This is the top surface of a drone's right wing panel. x runs outboard from the root, y aft from the root's leading edge, in mm.

- Outside shape: aerofoil 14% thick with 2.2% camber. Chord 276 at x 0, 159.5 at x 1,040; the leading edge sweeps back 0.085 per mm.
- Lower skin: bonded along the leading and trailing edges.
- Webs bonded underneath, at y 58, 84, 111.5, 137, 166 and 205 in the inner wing (x 18 to 278), and at y 58, 84, 111.5, 137, 166 and 196 from x 308 outward. Of the outer ones, those at y 58, 84 and 166 end at x 509, 739 and 615, the others at x 987.
- Metal posts come through: 10 across at (10.6, 75); 12 across at (293.6, 78) and (293.3, 210).
- Aileron: x 612 to 982, hinged at y 208, with a round nose.
- A 3 g gust compresses the skin along the span by about 3.5 N per mm of its width.
- Sun, rain, -20 to 60 °C; painted.
- 100 a year; low tooling cost.

A shallow open shell over a metre long, 100 times a year at low tooling cost, points to vacuum forming. ASA forms well and stands up to sunlight. The upper half of an aerofoil has no undercut, so it lifts straight off its mould.

Thickness follows from buckling. At 1.0 mm, a 29 mm bay between webs buckles near 3.6 × 2,200 × (1/29)² = 9.4 MPa, and the 39 mm bay ahead of the last web near 5. The gust's 3.5 N/mm makes 3.5 MPa at this thickness, below both.

The nose ahead of the web at y 58 is up to 56 mm wide and bears nearly the full 3.5 MPa. Flat, it would buckle near 2.5 MPa, but it is curved to a radius of 250 mm or less, which adds at least 0.3 × 2,200 × 1/250 = 2.6 MPa: 5.1 in all.

Two other wide bays carry less. Behind the last web the skin spans about 70 mm to the trailing edge, and pressed evenly it would buckle near 1.6 MPa. But it slopes down to the wing's neutral plane, so its compression falls from about 2 MPa at the web to none, and a plate loaded like that holds 7.8 / 4 times as much, about 3.2 MPa. Outboard of x 615 the bay from y 137 to 196 is 59 mm wide and buckles near 2.3 MPa. The gust's bending there is about 0.4 of that at x 308, on a thinner section: 0.4 × 3.5 × (242 / 207)² = 1.9 MPa. As the skin slopes down, this too falls by over a third across the bay, which then holds 4.9 / 4 times as much, about 2.8 MPa.

At 60 °C ASA is up to a quarter softer, and every bay buckles that much sooner. That leaves 3.8 MPa against 3.5 in the nose, 3.9 against 3.5 in the 39 mm bay, 2.4 against 2 behind the last web and 2.1 against 1.9 in the 59 mm bay.

The outside of the trailing edge is bevelled over its last 2 mm, down to the lower skin, and the flat underside there gives the glue a land 1.6 mm wide without a thick edge. The ends are trimmed 0.2 mm short for their bond lines.

Routed openings follow: holes of 11, 13 and 13 mm leave 0.5 mm round the posts. The aileron's notch starts at y 203, so the skin's edge covers the front of the aileron's nose, and leaves 0.5 mm at each end.

The part in FreeCAD (millimetres):

```python
"""Wing upper skin right. It is drawn as the left one and mirrored at the end, so in the result outboard is -x."""

import math
import FreeCAD as App
import Part
from FreeCAD import Vector

FILL = 0.2  # bond line on the free side and at the trimmed ends of formed skins
SEAM = 0.5  # gap at the aileron's ends
ROOT_X, ROOT_Z, DIHEDRAL, INCIDENCE = 105, 227, 1.5, 2
PANEL, ROOT_CHORD, SWEEP, TAPER = 1040, 276, 0.085, 0.112
WING_THICK, WING_CAMBER, EDGE = 0.14, 0.022, 1.0  # EDGE: half the trailing edge
SKIN, TRAILING_BEVEL = 1.0, 2
AILERON = (612, 982)
AILERON_Y = 208
SKIN_END = AILERON_Y - 5
NOTCH_R = 2.5
AILERON_NOTCH = (sum(AILERON) / 2, SKIN_END + 50, AILERON[1] - AILERON[0] + 2 * SEAM, 100, NOTCH_R)  # x, y, length, width, radius
TIE_Y = 76
LOCK_X = 115
BUSH_D = 10
BOOM_X = 398
BOOM_SCREWS = (79, 210)
POST_D = 12
WING = App.Placement(Vector(ROOT_X, 0, ROOT_Z),
                     App.Rotation(Vector(0, 1, 0), -DIHEDRAL) * App.Rotation(Vector(1, 0, 0), -INCIDENCE))
IN_WING = WING.inverse()


def curve(points):
    spline = Part.BSplineCurve()
    spline.interpolate(Points=points, Parameters=[float(k) for k in range(len(points))])
    return spline.toShape()


def foil_point(r, chord, depth=0.0):
    """A point of a four-digit aerofoil: r runs from -1 (trailing edge, below) by 0 (nose) to 1 (trailing edge, above)."""
    def outside(r):
        u = r * r
        half = 5 * WING_THICK * chord * (0.2969 * abs(r) - 0.126 * u - 0.3516 * u ** 2 + 0.2843 * u ** 3 - 0.1036 * u ** 4) + EDGE * u
        return Vector(0, u * chord, 5.2 * WING_CAMBER * chord * u * (1 - u) * (1 - u / 2) + math.copysign(half, r))
    way = (outside(r + 1e-5) - outside(r - 1e-5)).normalize()
    return outside(r) + Vector(0, way.z, -way.y) * depth


def foil_points(x, start, end, depth=0.0, count=16):
    lead, chord = wing_row(x)
    return [Vector(x, lead, 0) + foil_point(start + (end - start) * k / count, chord, depth) for k in range(count + 1)]


def wing_row(x):
    return SWEEP * x, ROOT_CHORD - TAPER * x


def surface_z(x, y):
    lead, chord = wing_row(x)
    return foil_point(math.sqrt((y - lead) / chord), chord).z


def wing_level(x, y):
    """Height of the wing's top above the floor."""
    return WING.multVec(Vector(x - ROOT_X, y, surface_z(x - ROOT_X, y))).z


LOCKS = [Vector(x, y, math.ceil(wing_level(x, y) + 1.5))
         for x, y in [(LOCK_X, TIE_Y), *((BOOM_X, y) for y in BOOM_SCREWS)]]  # tops of the bush and the hardpoints


def skin_section(x):
    """Outside and inside of the skin, joined by its bevelled trailing edge, which ends on the chord plane."""
    lead, chord = wing_row(x)
    end, edge = math.sqrt(1 - TRAILING_BEVEL / chord), Vector(x, lead + chord, 0)
    outside, inside = foil_points(x, 0, end), foil_points(x, end, 0, SKIN)
    foot = inside[0] + (edge - outside[-1]) * (inside[0].z / outside[-1].z)
    trailing = Part.makePolygon([outside[-1], edge, foot, inside[0]])
    nose = Part.LineSegment(inside[-1], outside[0]).toShape()
    return Part.Wire([curve(outside), *trailing.Edges, curve(inside), nose])


def skin_holes():
    """Openings of the upper skin: x, y, radius."""
    places = [IN_WING.multVec(p) for p in LOCKS]
    return [(p.x, p.y, (d + 1) / 2) for p, d in zip(places, (BUSH_D, POST_D, POST_D))]


def wing_skin():
    skin = Part.makeLoft([skin_section(x) for x in (FILL, PANEL - FILL)], True, True)
    x, y, length, width, radius = AILERON_NOTCH
    notch = Part.makeBox(length, width, 80, Vector(x - length / 2, y - width / 2, -40))
    notch = notch.makeFillet(radius, [e for e in notch.Edges if e.BoundBox.ZLength > 79])
    holes = [Part.makeCylinder(r, 80, Vector(x, y, -40)) for x, y, r in skin_holes()]
    for tool in (notch, *holes):
        skin = skin.cut(tool)
    return skin


part = wing_skin()

result = part.mirror(Vector(0, 0, 0), Vector(1, 0, 0))
Part.show(result)
```
